Four arms carry the suction cups of a pane lifter. Radii are from the yoke's centre.

Inside, each arm fits over a finger of a star plate, 40 mm wide and 30 mm thick, which ends at radius 158. The finger has M10 threads in its front face at 90 and 135. Fingers stand every 45°, and two arms may sit on neighbouring ones. Outside, a cup holder slides along the arm. Its opening is 52 mm square, and an M8 screw from behind must lock it at radius 380, 480 or 580.

A cup normally carries 150 kg, but 300 kg if half of the cups lose their vacuum. The load may act in any direction across the arm. We need 600 a year, for outdoor use.

A square tube does both jobs: the star's finger goes inside and the holder slides outside. I take 50 × 50 × 4 mm in S355, sawn to 561 mm, with a strip welded on at its root, drilled in a jig and plated. It leaves 2 mm of play in the holder and 2 mm round the finger's width.

Counting the tube without its strip, the worst bending is at the outer bolt hole, with 300 kg on the outermost cup: 2,943 N × 445 mm = 1.31 kN m. With the tube's rounded corners the hole leaves 8,000 mm³, so that is 164 MPa for a pull straight forward. A pull halfway between forward and sideways is worse: it puts about 195 MPa on a corner, against a yield of 355.

The front wall alone would be too weak under the bolt heads. A forward pull pivots the tube on the finger at radius 64, so the outer bolt takes up to 2,943 N × 516 mm / 71 mm = 21 kN. That would bend the 4 mm wall round its head to some 800 MPa, over twice the yield. So a strip of S355, 40 × 90 × 10 mm, lies under both heads. Fillets of 5 mm along its long sides carry the pull out to the tube's corners; its ends stay unwelded, as a weld across the tube would weaken it in bending. Each side of the strip bears half of the pull: 10.5 kN × 15.6 mm = 164 N m. Round the outer hole I count 45 mm of its length, less the hole: 34 × 10² / 6 = 567 mm³, so that is about 290 MPa, under the yield.

The strip needs M10 bolts 40 mm long, of which 26 mm reach into the finger. I ask the yoke's designer for these, and for a tie that holds the vacuum hose off their heads, as one hose passes only about 4 mm in front of them.

The tube starts at radius 64. Two 50 mm tubes set 45° apart would touch at 25 / tan 22.5° = 60 mm, so neighbours just clear. It ends at 625, past the outermost holder position.

Two 11 mm holes through the strip and the front wall take the M10 bolts. Three 8.4 mm holes in the back wall, 100 mm apart, take the locking screw.

The part in CadQuery (millimetres):

```python
"""Yoke arm."""

import cadquery as cq

ARM_A = 50
ARM_WALL = 4
ARM_R = (64, 625)
ARM_BOLTS = (90, 135)
STRIP_B = 40
STRIP_T = 10
STRIP_R = (67.5, 157.5)
HOLDER_R = 580
HOLDER_STEP = 100
HOLDER_HOLE_D = 8.4
CLEAR = {3: 3.4, 4: 4.5, 5: 5.5, 6: 6.6, 8: 9, 10: 11, 12: 13.5, 16: 17.5}


def hollow_section(width, height, wall, z0, z1):
    """A length of rectangular tube along z."""
    base = cq.Workplane("XY", origin=(0, 0, z0))
    outer = base.rect(width, height).extrude(z1 - z0).edges("|Z").fillet(2 * wall)
    inner = base.rect(width - 2 * wall, height - 2 * wall).extrude(z1 - z0).edges("|Z").fillet(wall)
    return outer.cut(inner)


part = hollow_section(ARM_A, ARM_A, ARM_WALL, *ARM_R)

# The strip under the bolt heads is welded along its long sides; it is drawn 1 into the wall, to join it at the tube's round corners
strip = cq.Workplane("XY", origin=(ARM_A / 2 - 1, 0, STRIP_R[0])).box(
    STRIP_T + 1, STRIP_B, STRIP_R[1] - STRIP_R[0], centered=(False, True, False)
)
part = part.union(strip)

bolt_holes = (
    cq.Workplane("YZ", origin=(ARM_A / 2 + STRIP_T, 0, 0))
    .pushPoints([(0, r) for r in ARM_BOLTS])
    .circle(CLEAR[10] / 2)
    .extrude(-(STRIP_T + ARM_WALL))
)
holder_holes = (
    cq.Workplane("YZ", origin=(-ARM_A / 2, 0, 0))
    .pushPoints([(0, HOLDER_R - k * HOLDER_STEP) for k in range(3)])
    .circle(HOLDER_HOLE_D / 2)
    .extrude(ARM_WALL)
)

result = part.cut(bolt_holes).cut(holder_holes)
```
